Holds the small motor that rolls a robot's forearm through a short toothed belt. Measure from the motor's axis, with the belt running upward.
- Motor: 40 mm square face, 30 mm pilot 2.5 mm high, two 4.5 mm holes opposite each other on a 46 mm circle, at 45° to the sides. The screws come from the motor's side.
- Housing: two ledges with M4 threads, 26.5 mm to each side and 9 mm below the axis. The plate lies between motor and ledges, and its screws go in past the motor's body.
- The belt must be hung slack, then tensioned by moving the motor.
- Peak motor torque 0.96 N m, a belt pull of about 100 N.
- 450 a year, inside a closed housing.

The motor has to move along the belt and then stay put, so the plate moves with it: the motor is fixed to the plate, and the plate slides on the ledges.

It is laser-cut from 4 mm S235, 64 × 42 mm, and zinc-plated. Two upright slots, 4.5 mm wide, give 1.5 mm of travel each way. At 26.5 mm from the axis, a 9 mm washer still clears the motor's 40 mm body by 2 mm, so a key reaches the screws from behind.

The motor's screws enter threads in the plate itself. In 4 mm of steel an M4 has more than five turns, and no nuts are needed where no spanner would reach. The 30.4 mm hole takes the motor's pilot; the belt does not need a closer fit.

CAD program (FreeCAD, mm):

```python
"""Roll motor plate."""

import math
import FreeCAD as App
import Part
from FreeCAD import Vector

CLEAR = {3: 3.4, 4: 4.5, 5: 5.5, 6: 6.6, 8: 9}

# Motor
PILOT = 30
CIRCLE = 46
SCREWS = 2

Z = Vector(0, 0, 1)


def polar(r, angle):
    return Vector(r * math.cos(math.radians(angle)), r * math.sin(math.radians(angle)), 0)


def circle(d, count=8, turn=0):
    """Evenly spaced points that straddle the first axis, unless they are turned."""
    return [polar(d / 2, (k + 0.5) * 360 / count + turn) for k in range(count)]


def slot(at, length, width, rotation, thick):
    x, r = length / 2, width / 2
    wire = Part.Wire([
        Part.LineSegment(Vector(-x, -r, 0), Vector(x, -r, 0)).toShape(),
        Part.Arc(Vector(x, -r, 0), Vector(x + r, 0, 0), Vector(x, r, 0)).toShape(),
        Part.LineSegment(Vector(x, r, 0), Vector(-x, r, 0)).toShape(),
        Part.Arc(Vector(-x, r, 0), Vector(-x - r, 0, 0), Vector(-x, -r, 0)).toShape(),
    ])
    solid = Part.Face(wire).extrude(Z * thick)
    solid.Placement = App.Placement(Vector(at[0], at[1], 0), App.Rotation(Z, rotation))
    return solid


# Plate
SIZE = (64, 42)
THICK = 4
SLOTS = [(-26.5, -9), (26.5, -9)]
SLIDE = 90


def motor_screws():
    return circle(CIRCLE, 4)[:: 4 // SCREWS]


def plate_blank():
    """The slots let the motor slide to tension its belt."""
    blank = Part.makeBox(SIZE[0], SIZE[1], THICK, Vector(-SIZE[0] / 2, -SIZE[1] / 2, 0))
    corners = [e for e in blank.Edges if e.BoundBox.ZLength > THICK / 2]
    blank = blank.makeFillet(5, corners)
    openings = [Part.makeCylinder(PILOT / 2 + 0.2, THICK)]
    openings += [slot(at, 3, CLEAR[4], SLIDE, THICK) for at in SLOTS]
    return blank.cut(openings)


def plate_cuts():
    # motor screws, M4 tapped through
    return [Part.makeCylinder(4 / 2, THICK + 2, p - Z) for p in motor_screws()]


result = plate_blank().cut(plate_cuts())
Part.show(result)
```
